- Shields the hoses and clamps along one side of a manipulator's last arm section from knocks.
- Datum: the section's rear pivot, on its middle plane; x to the rear, z up. The front pivot is at x = −535.
- A steel support lies behind the cover, with its outer face 108 mm from the middle plane. It has four M8 threads at (−355, 24), (−349, −14), (−38, 4) and (−1, 4). It is fixed to welded posts, so its position varies by about a millimetre.
- Clamps and pin ends reach 82 mm from the middle plane, and hoses just over 100 mm near the rear pivot.
- The cover must come off with a hand tool to reach the hoses.
- Beginners will scrape it along obstacles.
- 20 a year.

Scraping and knocks call for a stiff shell without catching edges. I use 2 mm S355 sheet with two long folds, which stiffen it along its whole length and need only a press brake.

The flat face is 106 mm high and lies against the support. From it a lower flange of 88 mm leans in by 27° and an upper one of 74 mm by 30°. Together they shield the arm from roughly 128 mm below the pivot line to 124 mm above. The sloping flanges let an obstacle slide off, and their free corners are rounded to 5 mm.

At its longest the sheet runs from x = −476 to x = 147, so it also covers the hoses where they pass the rear pivot.

The four holes are 10 mm for M8 screws with washers. That 2 mm of play takes up the posts' welding error. The blank, with its holes, is one laser cut.

CAD program (OpenSCAD, mm):

```openscad
// Near jib cover: the shield on one side of the arm's last section.
//
// x is the brief's. y points up from the face's lower fold, 48 below the rear pivot.
// z points outward from the support's outer face, 108 from the middle plane.

$fn = 96;
eps = 0.01;

COVER_HOLE = 10;
SHEET_T = 2;
SHEET_R = 3;
COVER_CORNER = 5;
JIB_COVER_FOLD = -48;
JIB_COVER_SCREWS = [[-355, 24], [-349, -14], [-38, 4], [-1, 4]];
JIB_COVER = [
    [[-412, 0], [81, 0], [147, 88], [-476, 88], [-468, 76]],  // lower flange, as [back, up]
    [[-476, 0], [147, 0], [137, 106], [-470, 106]],
    [[-470, 0], [137, 0], [128, 46], [78, 74], [-300, 74], [-335, 44], [-461, 44]]
];
JIB_COVER_BENDS = [27, 30];

lower = JIB_COVER[0];
face = JIB_COVER[1];
upper = JIB_COVER[2];
lower_width = lower[2].y;
face_width = face[2].y;

function unit(v) = v / norm(v);

// The arc of radius r that rounds corner p between its neighbours a and b.
function corner(a, p, b, r) =
    let (
        u = unit(a - p),
        v = unit(b - p),
        half = acos(u * v) / 2,
        centre = p + unit(u + v) * r / sin(half),
        start = p + u * r / tan(half) - centre,
        from = atan2(start.y, start.x),
        turn = sign(cross(-u, v)) * (180 - 2 * half),
        steps = ceil(abs(turn) * $fn / 360)
    )
    [for (i = [0:steps]) let (q = from + turn * i / steps) centre + r * [cos(q), sin(q)]];

// A cover's first or last panel, with its free corners rounded.
module wing(nodes, fold) {
    n = len(nodes);
    linear_extrude(SHEET_T)
        polygon([
            for (i = [0:n - 1])
                if (nodes[i].y == fold) nodes[i]
                else each corner(nodes[(i + n - 1) % n], nodes[i], nodes[(i + 1) % n], COVER_CORNER)
        ]);
}

module panel(nodes, d, places) {
    linear_extrude(SHEET_T)
        difference() {
            polygon(nodes);
            for (p = places) translate(p) circle(d = d);
        }
}

// A bend along x from x0 to x1, down from the sheet's edge at y = 0,
// with a short flat at each end that runs into the panels.
module fold(x0, x1, angle, t = SHEET_T, r = SHEET_R) {
    steps = ceil(angle * $fn / 360);
    function at(radius, a) = [radius * sin(a), radius * cos(a) - r];
    onward = eps * [cos(angle), -sin(angle)];
    translate([x0, 0, 0]) rotate([90, 0, 90])
        linear_extrude(x1 - x0)
            polygon([
                [-eps, t],
                for (i = [0:steps]) at(r + t, angle * i / steps),
                at(r + t, angle) + onward,
                at(r, angle) + onward,
                for (i = [steps:-1:0]) at(r, angle * i / steps),
                [-eps, 0]
            ]);
}

union() {
    // lower flange
    translate([0, 0, -SHEET_R]) rotate([JIB_COVER_BENDS[0], 0, 0])
        translate([0, -lower_width, SHEET_R])
            wing(lower, lower_width);
    mirror([0, 1, 0]) fold(face[0].x, face[1].x, JIB_COVER_BENDS[0]);

    // face
    panel(face, COVER_HOLE, [for (s = JIB_COVER_SCREWS) [s.x, s.y - JIB_COVER_FOLD]]);

    // upper flange
    translate([0, face_width, 0]) {
        fold(face[3].x, face[2].x, JIB_COVER_BENDS[1]);
        translate([0, 0, -SHEET_R]) rotate([-JIB_COVER_BENDS[1], 0, 0])
            translate([0, 0, SHEET_R])
                wing(upper, 0);
    }
}
```
